- Locks the turning bezel of a dial indicator when the user tightens a small knurled screw. Distances run along the gauge's axis from that screw, forward positive.
- Screw: M2.5, radial, in a round case of 37.4 mm. Under its head is a 90° cone, from 2.5 to 3.5 mm across. Finger-tight it pushes inward with about 100 N.
- Bezel: plastic skirt, 39.6 mm across, from +2.1 to +3.1; wider ribs begin there and must stay free.
- Case: a hole 2.4 mm across and 1.2 mm deep at -4.2 can take a support.
- The part must not turn with the screw, and one turn back (0.45 mm) must free the bezel.
- Handled daily, seen from outside, 10 to 40 °C.
- 20,000 a year.

The screw passes beside the bezel, not over it, so the shoe works as a rocker. A toe stands on the floor of the case's hole, the screw pushes in the middle, and the upper edge bears on the skirt. With arms of 4.2 and about 2.5 mm, the skirt gets 100 × 4.2/6.7 = 63 N.

The shoe is stamped from 0.8 mm C45 sheet and bent once, with a 1.2 mm inner radius. Across the 2.7 mm hole, 3.3 mm of its 6 mm width remains. There 63 N × 2.5 mm makes about 450 MPa, so the shoe is hardened after bending, then nickel-plated.

The hole leaves 0.1 mm all round the screw, and its edge rides on the cone, which lets the shoe tilt. The toe, 2 × 0.8 mm, fits the round hole and stops the shoe from turning. The top edge ends at +2.9, 0.2 mm short of the ribs.

The model, in CadQuery:

```python
"""Clamp shoe."""

import cadquery as cq

CASE_D = 37.4
SKIRT_D = 39.6
SHOE_T, SHOE_W, SHOE_HOLE, SHOE_TOP, SHOE_BOTTOM, SHOE_CORNER, SHOE_BEND_R = 0.8, 6, 2.7, 2.9, 2.3, 2, 1.2
TOE_W = 2
TOE_DROP = 4.2
TOE_DEPTH = 1.2
TOE_L = (SKIRT_D - CASE_D) / 2 + TOE_DEPTH


def elbow(corner, u, v, t, r):
    """Section of a sheet bent square: legs u and v from its outer corner, thickness t, inner radius r."""
    x, y = corner
    inner = (x + t * u / abs(u), y + t * v / abs(v))
    bend = (inner[0] + r * u / abs(u), inner[1] + r * v / abs(v))
    return (
        cq.Workplane("YZ")
        .moveTo(x + u, y)
        .lineTo(bend[0], y)
        .tangentArcPoint((x, bend[1]), relative=False)
        .lineTo(x, y + v)
        .lineTo(inner[0], y + v)
        .lineTo(inner[0], bend[1])
        .tangentArcPoint((bend[0], inner[1]), relative=False)
        .lineTo(x + u, inner[1])
        .close()
    )


toe = elbow(
    (-TOE_DROP - SHOE_T / 2, SHOE_T), TOE_DROP, -TOE_L - SHOE_T, SHOE_T, SHOE_BEND_R
).extrude(TOE_W / 2, both=True)

shoe = (
    cq.Workplane("XY")
    .center(0, (SHOE_TOP - SHOE_BOTTOM) / 2)
    .rect(SHOE_W, SHOE_TOP + SHOE_BOTTOM)
    .extrude(SHOE_T)
    .edges("|Z")
    .fillet(SHOE_CORNER)
    .union(toe)
    .faces(">Z")
    .workplane(origin=(0, 0, 0))
    .hole(SHOE_HOLE)
)

result = shoe
```
